Lifting eyes to DIN 580, M16, have to be screwed into the top of a thin-walled steel column. The top plate is 12 mm thick with a 40.6 mm hole for each eye. That is too little for the eye's 27 mm thread, so a boss has to supply it. The eye's 35 mm collar must seat fully, level with the plate's upper face.

The machine weighs 900 kg and has four eyes. Count on two of them carrying it: 4.4 kN upward on each boss. There is free space below the plate, 47 mm from the hole's centre to the nearest wall. We use 160 bosses a year, and the column is painted afterwards.

Everything about this boss is round, so I turn it from S235 bar, which also welds to the plate.

It is stepped. The 40 mm neck fills the plate's hole with 0.3 mm of play all round and ends flush on top, 12 mm above the shoulder. Its 1 mm chamfer leaves a 38 mm flat, so the eye's 35 mm collar rests entirely on the boss. Below the plate the body widens to 50 mm for 20 mm. That shoulder pulls against the underside of the plate, and the weld isn't the only thing that holds the load.

Neck and body together make 32 mm of M16 thread, tapped right through. The eye's 27 mm go in fully before the thread ends, and the open bottom lets chips and paint out. With a 25 mm radius the body stays 22 mm clear of the wall, which leaves room to weld.

CAD program (CadQuery, mm):

```python
"""Eye boss."""

import cadquery as cq

LID_T = 12
EYE_BOSS_T = 20
EYE_NECK = 40


def make_eye_boss():
    """Its neck passes the lid, so that it takes the eye bolt's whole thread"""
    return (
        cq.Workplane("XY")
        .circle(50 / 2)
        .extrude(EYE_BOSS_T)
        .faces(">Z")
        .workplane()
        .circle(EYE_NECK / 2)
        .extrude(LID_T)
        .faces(">Z")
        .edges()
        .chamfer(1)
        .faces(">Z")
        .workplane()
        .hole(16)
    )


result = make_eye_boss()
```
